The air cylinder of a small robot gripper is closed at the bottom by this cover, whose underside, the datum, bolts flat to the robot. The housing sits on it at 6.35 mm with a 58 mm mouth above; on a 73 mm circle lie six M4 socket screws every 60° from 0°, three #10 mounting screws at 90°, 210° and 330°, two 3/16 in dowels at 30° and 150° and a 3 mm pin at 285°. At 6.9 bar a piston lands on the cover at 12.5 mm height with 1,498 N, its flat underside starting 18.3 mm from the centreline around a 28 mm nut that hangs down to 8.2 mm; air enters from the side at 225° through a 2 mm hole centred at 11.7 mm height, which must stay open, and a fixed tube, 14 mm outside and 12 mm inside, stands in the centre and must be sealed (600 covers a year).

The cover holds 6.9 bar over the 58 mm mouth less the tube: 2,488 mm² × 0.69 = 1,717 N, or 286 N for each M4 screw. That is light work for 6061-T6, turned from both sides, milled at the notches, drilled and anodised.

- A 57.85 mm spigot centres the cover and carries the outer seal.
- The piston lands on a raised ring, 38 to 44 mm across. Three 7 mm notches let air through it, one of them facing the inlet, so pressure reaches the middle of a landed piston.
- Inside the ring, a well goes down to 7 mm and leaves 1.2 mm under the nut.
- The tube stands in a 14.06 mm seat with its own seal groove, on a floor 1.5 mm thick with a 12 mm hole.
- Counterbores 4.3 mm deep sink the 4 mm screw heads below the mounting face.

The part in CadQuery (millimetres):

```python
"""Base cover. Closes the cylinder and carries the tube; z = 0 is the mounting face."""

import math

import cadquery as cq

JAW_ANGLES = (270, 30, 150)
SCALLOP_ANGLES = tuple((a + 60) % 360 for a in JAW_ANGLES)
LEAD = 0.5  # lead-in chamfer
EDGE = 0.3  # small chamfer
SMALL_GROOVE_W = 2
SMALL_GROOVE_DEPTH = 1.2
BODY_D = 85.7
COVER_T = 6.35
SEAM = 0.2  # both edges of the joint between body and base cover are broken
BOLT_R, MOUNT_D = 36.5, 5.1  # three #10 screws on a 73 mm circle
PORTS = {"open": (225, 12.7, -1), "close": (255, 25, 1)}  # angle, height, offset of the air drilling
MOUTH_D = 58
HOLE_D = 12
SPIGOT_Z, SPIGOT_PLAY = 10.4, 0.15
COVER_SEAL_Z = 8.45
STOP_Z, STOP_IN_D, STOP_OUT_D = 12.5, 38, 44  # raised ring that the piston lands on
NOTCH_W = 7  # three notches let the air through that ring; one faces the lower port
NOTCH_ANGLES = tuple((PORTS["open"][0] + a) % 360 for a in (0, 120, 240))
WELL_Z = 7  # floor of the well that the locknut enters
COVER_SCREW_ANGLES = tuple(range(0, 360, 60))
COVER_SCREW_HOLE = 4.5
COUNTERBORE_D, COUNTERBORE_DEPTH = 8, 4.3
LOCATE_D, LOCATE_ANGLES = 4.763, (30, 150)  # reamed for 3/16 in dowels
CLOCK_D = 3
CLOCK_ANGLE = 285
CLOCK_PLAY = 0.1
TUBE_D, TUBE_PLAY = 14, 0.06
TUBE_FOOT_Z, TUBE_SEAL_Z = 1.5, 4.1
TUBE_SEAT_D = TUBE_D + TUBE_PLAY
SPIGOT_D = MOUTH_D - SPIGOT_PLAY


def around(radius, angles):
    """Points on a circle."""
    return [(radius * math.cos(math.radians(a)), radius * math.sin(math.radians(a))) for a in angles]


def groove(wall_d, floor_d, middle, width):
    """The corners (radius, z) of a groove, from below upward."""
    low, high = middle - width / 2, middle + width / 2
    return [(wall_d / 2, low), (floor_d / 2, low), (floor_d / 2, high), (wall_d / 2, high)]


rim, spigot, seat, hole = BODY_D / 2, SPIGOT_D / 2, TUBE_SEAT_D / 2, HOLE_D / 2

# Turned shape: flange, spigot with its seal groove, stop ring, well and the tube's seat
cover = (
    cq.Workplane("XZ")
    .polyline([
        (hole + EDGE, 0), (rim - EDGE, 0), (rim, EDGE), (rim, COVER_T - SEAM), (rim - SEAM, COVER_T), (spigot, COVER_T),
        *groove(SPIGOT_D, MOUTH_D - 2 * SMALL_GROOVE_DEPTH, COVER_SEAL_Z, SMALL_GROOVE_W),
        (spigot, SPIGOT_Z - EDGE), (spigot - EDGE, SPIGOT_Z), (STOP_OUT_D / 2, SPIGOT_Z),
        (STOP_OUT_D / 2, STOP_Z), (STOP_IN_D / 2, STOP_Z), (STOP_IN_D / 2, WELL_Z),
        (seat + LEAD, WELL_Z), (seat, WELL_Z - LEAD),
        *groove(TUBE_SEAT_D, TUBE_D + 2 * SMALL_GROOVE_DEPTH, TUBE_SEAL_Z, SMALL_GROOVE_W)[::-1],
        (seat, TUBE_FOOT_Z), (hole, TUBE_FOOT_Z), (hole, EDGE),
    ])
    .close()
    .revolve(360, (0, 0, 0), (0, 1, 0))
)

# Air notches in the stop ring
notches = (
    cq.Workplane("XY", origin=(0, 0, SPIGOT_Z))
    .polarArray(STOP_OUT_D / 2, NOTCH_ANGLES[0], 360, len(NOTCH_ANGLES))
    .rect(STOP_OUT_D - STOP_IN_D + 4, NOTCH_W)
    .extrude(STOP_Z)
)
cover = cover.cut(notches)

# Cover screws, mounting screws, locating dowels and clocking pin
cover = (
    cover.faces("<Z")
    .workplane(origin=(0, 0, 0))
    .polarArray(BOLT_R, COVER_SCREW_ANGLES[0], 360, len(COVER_SCREW_ANGLES))
    .cboreHole(COVER_SCREW_HOLE, COUNTERBORE_D, COUNTERBORE_DEPTH)
)
for angles, d in ((SCALLOP_ANGLES, MOUNT_D), (LOCATE_ANGLES, LOCATE_D), ([CLOCK_ANGLE], CLOCK_D + CLOCK_PLAY)):
    cover = cover.cut(cq.Workplane("XY").pushPoints(around(BOLT_R, angles)).circle(d / 2).extrude(STOP_Z))

result = cover
```
